- First gear on a small motor; it drives a face gear 4:1 at right angles.
- Datum: the motor's front face, along its shaft.
- Motor shaft: 2 mm, knurled, ends at 6.2 mm. A fixed boss reaches 1.6 mm.
- Face gear: 32 teeth, module 0.5, on an axis that crosses at 15 mm. Its teeth lie between radii of 7.75 and 8.85 mm; the disc behind them is 2.75 mm from the motor's axis.
- A second gear on that cross axis has a tip radius of 7.5 mm and must not be touched.
- The motor goes in with this gear fitted, through a 6.2 mm hole.
- 4,320 rpm free; 8.5 mN m stalled. Greased.
- Needed: 20,000 a year.

A 4:1 ratio against 32 teeth gives 8 teeth of module 0.5. A profile shift of +0.2 thickens their roots and makes the tips 5.2 mm across, which pass the 6.2 mm hole. At stall the teeth carry 8.5 / 2 = 4.2 N. The worst case is one tooth taking it on its tip, over only the 0.85 mm that touches the face gear: 3.3 N then acts across the tooth, 0.97 mm above a root 0.7 mm thick, which gives 6 x 3.3 x 0.97 / (0.85 x 0.7²) = 46 MPa. Moulded acetal yields at about 65 MPa, so it holds, and it also runs quietly at motor speed.

Its place along the shaft matters most. The pinion is 4.5 mm long with a closed end 0.8 mm thick, and it is pressed on until the shaft meets that end. It then spans 2.5 to 7.0 mm from the motor and stops 8.0 mm from the cross axis. That leaves 0.5 mm to the second gear and 0.85 mm of tooth contact on the face gear.

The bore is 1.96 mm for a press fit on the knurl, with 0.5 mm of wall under the tooth roots.

The model, in CadQuery:

```python
"""Motor pinion. Pressed on until the motor's shaft meets its closed end; z = 0 is its open end, then 2.5 mm from the motor's front face, and z points away from the motor"""

import math
import cadquery as cq

GRIP = 0.04  # interference of acetal on a steel shaft, before its knurl
LEAD_IN = 0.3
PRESSURE, BACKLASH, ROOT_ROUND = 20, 0.1, 0.3  # the root's radius is in modules
Z_MOTOR = 8
CROWN_MODULE = 0.5
MOTOR_SHIFT = 0.2
PINION_L, PINION_END = 4.5, 0.8
ROTOR_SHAFT = 2


def polar(radius, degrees):
    return radius * math.cos(math.radians(degrees)), radius * math.sin(math.radians(degrees))


def bore(diameter, z0, z1):
    """A hole up z with a lead-in at z0."""
    r = diameter / 2
    return (
        cq.Workplane("XZ")
        .polyline([(0, z0), (r + LEAD_IN, z0), (r, z0 + LEAD_IN), (r, z1), (0, z1)])
        .close()
        .revolve(360, (0, 0, 0), (0, 1, 0))
    )


def involute(angle):
    return math.tan(angle) - angle


def half_tooth(teeth, module, shift, radius):
    """Half the angle of an involute tooth at that radius, in degrees."""
    pressure, pitch = math.radians(PRESSURE), module * teeth / 2
    thick = module * (math.pi / 2 + 2 * shift * math.tan(pressure)) - BACKLASH / 2
    there = math.acos(min(1, pitch * math.cos(pressure) / radius))
    return math.degrees(thick / (2 * pitch) + involute(pressure) - involute(there))


def toothed(teeth, module, shift, length):
    """A spur gear with one tooth on +x; the flanks run radially from the base circle into rounded roots."""
    pitch = module * teeth / 2
    tip, base, root = pitch + module * (1 + shift), pitch * math.cos(math.radians(PRESSURE)), pitch - module * (1.25 - shift)
    flank = [(r, half_tooth(teeth, module, shift, r)) for r in (base, (base + tip) / 2, tip)]
    foot, step = flank[0][1], 360 / teeth
    outline = cq.Workplane("XY").moveTo(*polar(root, foot - step))
    for at in (k * step for k in range(teeth)):
        rise, fall = ([polar(r, at + side * half) for r, half in flank] for side in (-1, 1))
        outline = (
            outline.lineTo(*polar(root, at - foot))
            .lineTo(*rise[0])
            .threePointArc(rise[1], rise[2])
            .lineTo(*fall[2])
            .threePointArc(fall[1], fall[0])
            .lineTo(*polar(root, at + foot))
        )
    return (
        outline.close()
        .extrude(length)
        .edges("|Z")
        .filter(lambda e: math.hypot(e.Center().x, e.Center().y) < root + 0.01)
        .fillet(ROOT_ROUND * module)
    )


pinion = toothed(Z_MOTOR, CROWN_MODULE, MOTOR_SHIFT, PINION_L).cut(bore(ROTOR_SHAFT - GRIP, 0, PINION_L - PINION_END))

result = pinion
```
